Two arms of a camera gimbal slide on each other and are locked by a pair of M4 button-head screws, 8 mm apart, with heads 7.6 mm across. This plate spreads the heads' force, about 1.25 kN each, over the edges of a 6 mm slot. It lies in a recess 9 mm wide and 2.5 mm deep whose round ends are centred 35 mm apart at one joint and 43 mm at the other, must not stand out of it, and has to leave 22 and 30 mm of travel. The gimbals take 1,000 of them a year.

A flat plate with two holes is a laser job, so it is cut from 2.5 mm 5052-H32 sheet, which fills the recess's depth exactly, then tumbled and anodised.

The width is 8.7 mm: free to slide in the 9 mm recess, but unable to turn while the screws are tightened. That leaves 1.35 mm bearing on each side of the slot. Over 17 mm of length it makes 46 mm², and 2.5 kN gives 54 MPa, well below the sheet's yield.

The length follows from the travel. The outer edges of the two heads are 15.6 mm apart, so 17 mm covers them. With corners of 1 mm radius the plate enters each round end by about 0.9 mm more than a square one could, and that gives the 22 and 30 mm. The holes are 4.5 mm, loose enough for the screws to find their threads.

The model, in FreeCAD:

```python
"""Clamp plate."""

import FreeCAD as App
import Part
from FreeCAD import Vector

M4_CLEAR = 4.5
CHANNEL_DEPTH = 2.5
FOOT_SCREWS = (-2.5, 5.5)
CLAMP_L, CLAMP_W, CLAMP_T, CLAMP_R = 17, 8.7, CHANNEL_DEPTH, 1
CLAMP_PITCH = FOOT_SCREWS[1] - FOOT_SCREWS[0]

plate = Part.makeBox(CLAMP_L, CLAMP_W, CLAMP_T, Vector(-CLAMP_L / 2, -CLAMP_W / 2, 0))
corners = [e for e in plate.Edges if e.BoundBox.ZLength > CLAMP_T / 2]
plate = plate.makeFillet(CLAMP_R, corners)

for x in (-CLAMP_PITCH / 2, CLAMP_PITCH / 2):
    plate = plate.cut(Part.makeCylinder(M4_CLEAR / 2, CLAMP_T + 2, Vector(x, 0, -1)))

result = plate
Part.show(result)
```
